Two flat flex bands run side by side through a robot's wrist. At each end of their moving stretch they must be held down without being crushed. Please design the clamp; both ends use the same one, so we need 8,000 a year.

Each band is 12 mm wide and 2 mm thick. The clamp sits on a flat steel or aluminium web, 2 mm thick, with a 3.4 mm hole between the bands. A 2.9 × 8 mm tapping screw comes through this hole from the far side and must find its thread in the clamp. Along the row of bands there is 32.5 mm between two walls; above the web, 8 mm.

The bands flex right beside the clamp, many times an hour, in a greasy space.

The danger is crushing the bands or nicking them, so the part limits its own squeeze. A round foot, 6.5 mm across and 1.8 mm high, stands on the web between the bands. However hard the screw is turned, each 2 mm band is pressed by only 0.2 mm.

From the foot, a wing reaches over each band. Overall length is 31 mm, which gives 12.25 mm a side for a 12 mm band. The wings are 9 mm wide and 4.5 mm thick with fully rounded long edges, so a band that flexes beside them meets no corner.

It is moulded in PA6-GF30, stiff enough for the wings and good for a tapping screw, which cuts its own thread in a 2.3 mm hole. The tool parts through the middle of the wings, where the round edges are widest. The foot widens toward the wings for draft.

CAD program (OpenSCAD, mm):

```openscad
// Cable saddle. Two round-edged wings, each over one band of the harness; the foot between them limits the squeeze.

$fn = 96;
eps = 0.01;

draft = 1.2;
band_t = 2;
band_squeeze = 0.2;

length = 31;
width = 9;
thickness = 4.5;
foot_d = 6.5;
foot_h = band_t - band_squeeze;
saddle_hole = 2.3;

function lean(height, angle = draft) = abs(height) * tan(angle);

module slot(width, height) {
    hull()
        for (side = [-1, 1])
            translate([side * (width - height) / 2, 0])
                circle(d = height);
}

module saddle() {
    difference() {
        union() {
            translate([0, 0, foot_h + thickness / 2])
                rotate([90, 0, 90])
                    linear_extrude(height = length, center = true)
                        slot(width, thickness);
            cylinder(h = foot_h + 1, r1 = foot_d / 2, r2 = foot_d / 2 + lean(foot_h + 1));
        }
        translate([0, 0, -eps])
            cylinder(h = foot_h + thickness + 2 * eps, d = saddle_hole);
    }
}

saddle();
```
